Lower half of a toy boxer's right forearm, which holds the fist and hinges on two pins. Origin on the elbow pin; x outward, y rearward, z up along the pins, in mm.

- The upper half meets it at z 0.5, on the outline (6.1, −23), (6.8, −19.6), (6.8, −4), (6.1, 6.5), (5.3, 10.4), (−2.6, 10.4), (−4.6, 6), (−5.2, −4), (−5.2, −19.6), (−4.5, −23). A band 0.35 proud runs round both at y −19.2 to −16.8.
- Steel pins, 1.5 × 10, at (0, 0) and (0.07, 7.60), end at z −5.2. They carry eyes reaching down to z −2.6 and −3.4.
- The upper arm and a link enter from the inner side, swing about 45°, and reach z −4.6.
- The fist's neck, 3.6 × 3.0 at x 0.8, z 0, crosses the front wall between flanges 1.35 apart.
- A 1.4 × 4 screw rises at (1.4, −13).
- 5 N rearward on the fist.
- 200,000 a year.

This half has to hold two pins, let an arm swing inside it and trap the fist, and still close with one screw. Moulded ABS with a 1.05 mm wall does that in one shot.

The pins drop into blind bosses. Their faces stand 0.15 mm below the two eyes, at z −2.75 and −3.55, so the pins are seated 2.45 and 1.65 mm deep, with 0.6 mm of floor or more left below. The bores are 0.05 mm over size, so the pins go in by hand and the closed shells keep them there.

The floor lies at z −5.8, and the inner side is cut away down to z −4.75 for the swinging arm and link, which leaves 0.15 mm under the link. The front wall is about 1.15 mm thick and has a notch open to the seam: the fist's neck drops in, and its flanges carry the 5 N. The screw's head sits in a deep well, so a 4 mm screw still reaches the upper half.

CAD program (FreeCAD, mm):

```python
"""Right forearm bottom: drawn with x outward, then mirrored, so that outward is -x in the result."""

import math
import FreeCAD as App
import Part
from FreeCAD import Vector

WALL = 1.1
LEAST_DRAFT = math.tan(math.radians(0.6))
SLIP = 0.05
LEAD_IN = 0.3  # chamfer at the mouth of a bore
PIN = 1.5
SCREW_HOLE, COUNTERBORE = 1.6, 3.0
YAW, FIST = -2, (0.8, 0)
UPPER_ARM_D = 5.6
LINK_END = (-0.2, 7.6)
LINK_END_Z = -3.4
SHOULDER_GAP = 0.15
FOREARM_WALL, FOREARM_SPLIT, FOREARM_BOTTOM = 1.05, 0.5, -5.8
FOREARM = [(6.1, -23), (6.8, -19.6), (6.8, -4), (6.1, 6.5), (5.3, 10.4), (-2.6, 10.4), (-4.6, 6), (-5.2, -4), (-5.2, -19.6), (-4.5, -23)]
FOREARM_END = [(4, -21.8), (4.6, -19.4), (4.9, -4), (5, 6.3), (4.2, 9.8), (-2.2, 9.8), (-3.1, 5.6), (-3, -4), (-3, -19.4), (-2.4, -21.8)]
FOREARM_WINDOW = [(-9, -13), (-3.6, -7.6), (2.5, 1), (4.15, 3.6), (4.15, 13), (-9, 13)]
CUFF_Y, CUFF_PROUD = (-19.2, -16.8), 0.35
ARM_PLATE = [(4.2, -16.5), (4.5, -2), (3.4, 4), (-1.2, 4), (-2.2, -2), (-1.6, -16.5)]
ARM_PLATE_H, ELBOW_NOTCH_Y = 0.3, 8.4  # a notch on the elbow's outer side
FOREARM_SCREW = (1.4, -13)
WRIST_W = 3.6
WRIST_H = 3.0
ELBOW_PIN_Z = -5.2


def inset(outline, by):
    """The polygon with every edge moved inward."""
    edges = list(zip(outline, outline[1:] + outline[:1]))
    turn = math.copysign(1, sum(a[0] * b[1] - b[0] * a[1] for a, b in edges))
    lines = []
    for a, b in edges:
        nx, ny = turn * (a[1] - b[1]) / math.dist(a, b), turn * (b[0] - a[0]) / math.dist(a, b)
        lines.append((nx, ny, nx * a[0] + ny * a[1] + by))
    return [((c * e - b * f) / (a * e - b * d), (a * f - c * d) / (a * e - b * d)) for (a, b, c), (d, e, f) in zip(lines[-1:] + lines, lines)]


def at_z(z, outline):
    return [Vector(a, b, z) for a, b in outline]


def facets(*rings):
    """A ruled loft through rings of corners; facets that are flat stay true planes."""
    def skin(p):
        normal = (p[1] - p[0]).cross(p[2] - p[0]).normalize()
        if all(abs(normal.dot(v - p[0])) < 1e-7 for v in p):
            return Part.Face(Part.makePolygon(p + [p[0]]))
        return Part.makeRuledSurface(Part.makeLine(p[0], p[1]), Part.makeLine(p[3], p[2]))
    sides = [skin([a[k - 1], a[k], b[k], b[k - 1]]) for a, b in zip(rings, rings[1:]) for k in range(len(a))]
    return Part.Solid(Part.Shell([skin(rings[0])] + sides + [skin(rings[-1])]))


def slab(x0, x1, y0, y1, z0, z1):
    return Part.makeBox(abs(x1 - x0), abs(y1 - y0), abs(z1 - z0), Vector(min(x0, x1), min(y0, y1), min(z0, z1)))


def rod(start, end, d, draft=0.0):
    """A round pin or boss, d across at its start and growing by its draft toward its end."""
    start = Vector(*start)
    way = Vector(*end) - start
    if draft:
        return Part.makeCone(d / 2, d / 2 + draft * way.Length, way.Length, start, way)
    return Part.makeCylinder(d / 2, way.Length, start, way)


def bore(mouth, end, d, lead=LEAD_IN):
    """A round hole with a lead-in at its mouth."""
    way = (Vector(*end) - Vector(*mouth)).normalize()
    return rod(mouth, end, d).fuse(rod(mouth, Vector(*mouth) + way * lead, d + 2 * lead, -1))


def forearm_body(less=0.0):
    """The bottom half of the forearm, less a wall."""
    end = FOREARM_BOTTOM + less
    return facets(at_z(FOREARM_SPLIT + max(less, 0), inset(FOREARM, less * 1.1)),
                  at_z(end + 2.4 - less / 2, inset(FOREARM, less * 1.1 + 0.12)),
                  at_z(end, inset(FOREARM_END, less * 0.7)))


def forearm_window():
    """The opening for upper arm and link, which runs on round the outer corner."""
    floor = FOREARM_BOTTOM + FOREARM_WALL
    opening = facets(at_z(floor, FOREARM_WINDOW), at_z(UPPER_ARM_D / 2 + 0.3, FOREARM_WINDOW))
    return opening.fuse(slab(0, 9, ELBOW_NOTCH_Y, FOREARM_WINDOW[-1][1], floor, FOREARM_SPLIT))


def wrist_notch():
    x, z = FIST
    return slab(x - WRIST_W / 2 - 0.03, x + WRIST_W / 2 + 0.03, FOREARM[0][1], FOREARM[0][1] + 2, z - WRIST_H / 2 - 0.03, z + WRIST_H / 2 + 0.03)


link_end = App.Rotation(Vector(0, 0, 1), YAW).multVec(Vector(*LINK_END, 0))
pins = [(0, 0), (link_end.x, link_end.y)]
reach = (-UPPER_ARM_D / 2 + 0.05, LINK_END_Z - SHOULDER_GAP)
end = FOREARM_BOTTOM

shell = forearm_body()
shell = shell.fuse(forearm_body(-CUFF_PROUD).common(slab(-10, 10, *CUFF_Y, -10, 10)))
shell = shell.fuse(facets(at_z(end + 0.1, ARM_PLATE), at_z(end - ARM_PLATE_H, inset(ARM_PLATE, 0.5)))).removeSplitter()
for opening in (forearm_body(FOREARM_WALL), forearm_window(), wrist_notch()):
    shell = shell.cut(opening)

for at, z in zip(pins, reach):
    boss = rod((*at, z), (*at, end + 0.5), PIN + 1.8, LEAST_DRAFT)
    boss = boss.cut(slab(-10, 10, -12, 12, end + 2.4, end).cut(forearm_body(0.2)))
    shell = shell.fuse(boss).removeSplitter()
    shell = shell.cut(bore((*at, z), (*at, ELBOW_PIN_Z), PIN + SLIP))

shell = shell.fuse(rod((*FOREARM_SCREW, FOREARM_SPLIT), (*FOREARM_SCREW, end + 0.5), COUNTERBORE + 1.8, LEAST_DRAFT)).removeSplitter()
seat = (*FOREARM_SCREW, FOREARM_SPLIT - WALL)
shell = shell.cut(rod(seat, (*FOREARM_SCREW, end - 1), COUNTERBORE - 0.1, LEAST_DRAFT))
shell = shell.cut(rod(seat, (*FOREARM_SCREW, FOREARM_SPLIT), SCREW_HOLE))

result = shell.removeSplitter().mirror(Vector(0, 0, 0), Vector(1, 0, 0))
Part.show(result)
```
